A robot's shoulder drum turns a fork that grips it from both sides. One side is driven. On the other, a cover must close the drum and carry the fork's free cheek.

- Datum: the drum's end face, 100 mm across and open to 93 mm. Three ribs reach in to a bore of 87.05 mm and hold three M3 threads on a 92 mm circle.
- The cheek is 6 mm thick at its middle and turns 7 mm from the datum, ±120 degrees. Its 50 mm bore takes a 40 x 50 x 6 mm ball bearing.
- Inside the drum, wires and their clip reach 8.5 mm past the datum, within a 37 mm circle on the axis. Lower down they need more: up to 1.7 mm past the datum, wires and screw heads spread over 61 mm, and where the wires slant in they are still 40 mm across at 4.5 mm.
- If the driven side gives no help, the bearing loads the cover with 1.5 kN across its axis.
- The cheek slides off sideways for service, so nothing may stand in its way.
- Indoors, 400 a year.

All working surfaces are round and share one axis, so I turn this from 6061 and drill only the screw holes on the mill. The plate is 6.5 mm thick at its rim and leaves 0.5 mm to the cheek. Three countersunk M3 screws keep that face flush. An 87 mm spigot, 2 mm long, centres it in the drum.

A 40 mm stub carries the bearing. A low shoulder, 42.5 mm across and 0.3 mm high, touches only the inner ring. The wires need the same space, so the stub is hollow: 37.4 mm across, with a 2 mm end wall that leaves 2.3 mm over the clip. The mouth is flared so that the wires can slant in.

This leaves a 1.3 mm wall. With 1.5 kN the peak shear is 2 x 1,500 / (π x 38.7 x 1.3) = 19 MPa, well within the alloy's strength. The plate inside the spigot is thinned to 2 mm to make room. Anodising protects the surface.

The model, in build123d:

```python
"""Idler cover. Closes the shoulder drum and carries the fork's free cheek on its stub, in whose hollow the wires and their clip stand. z = 0 is the drum's end face, and z points out of the drum."""

from typing import NamedTuple
from build123d import *

IDLER_T = 6.5
IDLER_BEARING, IDLER_LAND, IDLER_ROOM, IDLER_FLARE = (40, 50, 6), 0.3, 37.4, 1.7  # 6708, its shoulder, and the hollow in its stub


class Drive(NamedTuple):
    """Sizes of the drive inside the drum. The cover uses only flange, body and cover_pcd."""

    size: int
    ratio: int
    spline: float  # circular spline, a plain ring
    spline_w: float
    spline_pcd: float
    spline_screw: int
    cup: float  # flexspline
    cup_room: float
    cup_depth: float
    boss: float
    boss_bore: float
    boss_pcd: float
    boss_screw: int
    boss_screws: int
    screws: int  # in the mounting flange
    journal: float  # crossed roller bearing, bore and outside
    race: float
    stator: float  # motor
    stack: float
    winding: float
    air_gap: float
    rotor_bore: float
    brake_l: float
    tie_screw: int  # length of the three screws through board holder, brake and motor carrier
    pilot: float  # output face
    out_pcd: float
    out_screw: int
    adapter: float
    collar_screw: int
    rated: float  # N m without pause: the motor's torque x ratio x 0.72 for gear and seals, which is under the reducer's greatest mean load
    peak: float  # at the driver's current limit; the reducer bears more, and the output face holds it by friction alone
    relief: float = 0  # off the board holder's outside, to clear the ribs of the link's drum

    body = property(lambda s: s.spline + 2 * SLEEVE)
    flange = property(lambda s: s.spline + 15)
    mount_pcd = property(lambda s: s.spline + 7.5)
    cover_pcd = property(lambda s: s.spline + 7)
    carrier = property(lambda s: s.stator + 10)
    rim_pcd = property(lambda s: s.stator + 5)
    land = property(lambda s: s.journal + 8)
    seal = property(lambda s: (s.land, s.land + 8, SEAL_W))
    ring_thread = property(lambda s: s.race + 2)
    out_length = property(lambda s: 2 * s.out_screw + 4)
    seat = property(lambda s: CUP_AT + s.cup_depth)
    floor = property(lambda s: s.seat + s.spline_w)
    carrier_at = property(lambda s: s.floor + MOTOR_FLANGE_T)
    bearing_at = property(lambda s: s.carrier_at - BEARING_LIP - INPUT_BEARING[2])
    stack_at = property(lambda s: s.carrier_at - WINDING_GROOVE[1] + 0.6 + s.winding)
    rim = property(lambda s: s.stack_at + s.stack + s.winding + 1)
    tail = property(lambda s: s.rim + s.brake_l)
    tie_seat = property(lambda s: s.carrier_at + s.tie_screw - 5)
    board = property(lambda s: s.tail + BOARD_GAP)


SIZE_25 = Drive(size=25, ratio=160, spline=85, spline_w=10, spline_pcd=75, spline_screw=4, cup=63.5, cup_room=66, cup_depth=21.8, boss=40, boss_bore=20, boss_pcd=30, boss_screw=6, boss_screws=8,
                screws=12, journal=45, race=70, stator=75, stack=20, winding=4, air_gap=55, rotor_bore=45, brake_l=8, tie_screw=40, pilot=16, out_pcd=36, out_screw=6, adapter=80, collar_screw=5, rated=138, peak=150, relief=0.3)
LAND = 4
RACE_W = 10
NUT_T = 3.5
SEAL_W = 2.5
RACE_END = LAND + RACE_W
CUP_AT = RACE_END + NUT_T + 0.5
SLEEVE = 1
MOTOR_FLANGE_T = 7
BEARING_LIP = 0.8
WINDING_GROOVE = (10, 2)
INPUT_BEARING = (15, 24, 5)
BOARD_GAP = 4
LEAD_IN = 0.5
PRESS = 0.02
PITCH = {2.5: 0.45, 3: 0.5, 4: 0.7, 5: 0.8, 6: 1, 8: 1.25, 10: 0.75, 12: 1.75, 20: 1.5}  # M10 and M20 are fine threads
CLEARANCE = {2.5: 2.9, 3: 3.4, 4: 4.5, 5: 5.5, 6: 6.6, 8: 9}
COUNTERBORE, BUTTON_COUNTERBORE = {3: 5.8, 4: 8, 5: 10, 6: 11, 8: 14}, {4: 8.5}
DOWN = (Align.CENTER, Align.CENTER, Align.MAX)


class Holes(NamedTuple):
    """Like holes. Each mouth has its z out of the material. Kinds: drilled, reamed, bored (d is the hole's); tapped, tapped through, clear, countersunk, counterbored (d is the screw's)."""

    kind: str
    d: float
    depth: float
    mouths: list
    seat: float = 0  # how far below the mouth a sunk head lies
    button: bool = False  # the screws have low, wide button heads

    counterbore = property(lambda holes: (BUTTON_COUNTERBORE if holes.button else COUNTERBORE)[holes.d])


def ring(plane, pcd, angles):
    """Mouths on a bolt circle; angles may be a count."""
    angles = [k * 360 / angles for k in range(angles)] if isinstance(angles, int) else angles
    return [plane.location * Rot(Z=a) * Pos(pcd / 2, 0) for a in angles]


def top(z):
    return Plane.XY.offset(z)


def drill(sets):
    """Cuts sets of holes in the part that is being built."""
    for holes in sets:
        with Locations(*holes.mouths):
            d = CLEARANCE[holes.d] if holes.kind in ("clear", "countersunk", "counterbored") else holes.d
            Cylinder(d / 2, holes.depth, align=DOWN, mode=Mode.SUBTRACT)
            if holes.kind == "tapped":
                Cylinder((d - PITCH[d]) / 2, holes.depth + 3 * PITCH[d], align=DOWN, mode=Mode.SUBTRACT)
            elif holes.kind == "reamed":
                Cylinder(d / 2 - 0.1, holes.depth + 0.5, align=DOWN, mode=Mode.SUBTRACT)
            elif holes.kind == "counterbored":
                Cylinder(holes.counterbore / 2, holes.seat, align=DOWN, mode=Mode.SUBTRACT)
            elif holes.kind == "countersunk":
                rim = 1.12 * holes.d + holes.seat
                Cone(1, rim, rim - 1, align=DOWN, mode=Mode.SUBTRACT)
            elif holes.kind == "bored":
                Cone(d / 2 - LEAD_IN, d / 2 + LEAD_IN, 2 * LEAD_IN, align=DOWN, mode=Mode.SUBTRACT)


def chamfered(profile):
    """The (radius, z) corners of a turned section, from rows of diameter, z and, if there is one, a chamfer."""
    points, out = [Vector(row[0] / 2, row[1]) for row in profile], []
    for k, (point, row) in enumerate(zip(points, profile)):
        neighbours = (points[k - 1], points[(k + 1) % len(points)])
        out += [point + (other - point).normalized() * row[2] for other in neighbours] if len(row) > 2 else [point]
    return [(round(p.X, 3), round(p.Y, 3)) for p in out]


def section(profile, plane=Plane.XZ):
    with BuildSketch(plane) as sketch:
        Polygon(*chamfered(profile), align=None)
    return sketch.sketch


COVER_ANGLES = (30, 150, 270)
IDLER_STUB, IDLER_SHOULDER, IDLER_SEAT = IDLER_BEARING[0] + PRESS / 2, IDLER_BEARING[0] + 2.5, IDLER_T + IDLER_LAND
IDLER_END = IDLER_SEAT + IDLER_BEARING[2]
IDLER_PROFILE = [(0, IDLER_END), (IDLER_STUB, IDLER_END, LEAD_IN), (IDLER_STUB, IDLER_SEAT), (IDLER_SHOULDER, IDLER_SEAT), (IDLER_SHOULDER, IDLER_T), (SIZE_25.flange, IDLER_T, 0.3), (SIZE_25.flange, 0), (SIZE_25.body, 0),
                 (SIZE_25.body, -2, LEAD_IN), (SIZE_25.body - 5, -2, LEAD_IN), (SIZE_25.body - 5, IDLER_T - 2), (IDLER_ROOM, IDLER_T - 2, IDLER_FLARE), (IDLER_ROOM, IDLER_END - 2), (0, IDLER_END - 2)]
IDLER_HOLES = [Holes("countersunk", 3, IDLER_T, ring(top(IDLER_T), SIZE_25.cover_pcd, COVER_ANGLES))]
profile = IDLER_PROFILE
holes = IDLER_HOLES

with BuildPart() as piece:
    revolve(section(profile), Axis.Z)
    drill(holes)

result = piece.part
```
